A 2.4 kg battery with a flat top, 150 by 160 mm, is held down in a field robot by a sheet-metal strap, and something must fill the gap between them so that the battery neither rattles nor wears. The gap is 2 mm; the strap's underside is 64 mm wide and flat for 73 mm either side of the battery's middle, where it bends down with a 2 mm inside radius. Expect jolts of 3 g, damp air and 0 to 40 °C; two are needed a year.

The gap varies with the battery's case and the strap's bends, so the filler must be soft and start out thicker than the gap.

Closed-cell foam 3 mm thick is squeezed by a third of its thickness, to 2 mm. It keeps pressing if the gap opens a little, and it doesn't soak up water. A 3 g jolt on 2.4 kg is 71 N; over 120 × 64 mm that is only 9 kPa.

The pad is as wide as the strap, 64 mm. At 120 mm long it ends 13 mm short of each bend, so no foam is pinched in the radius. The corners are rounded to 3 mm, which makes them less likely to lift once the pad is glued to the strap.

It is a flat shape cut from sheet, with no holes.

CAD program (CadQuery, mm):

```python
"""Battery pad."""

import cadquery as cq

FOAM_T = 3
BATTERY_PAD_L = 120
STRAP_W = 64

result = (
    cq.Workplane("XY")
    .rect(BATTERY_PAD_L, STRAP_W)
    .extrude(FOAM_T)
    .edges("|Z")
    .fillet(3)
)
```
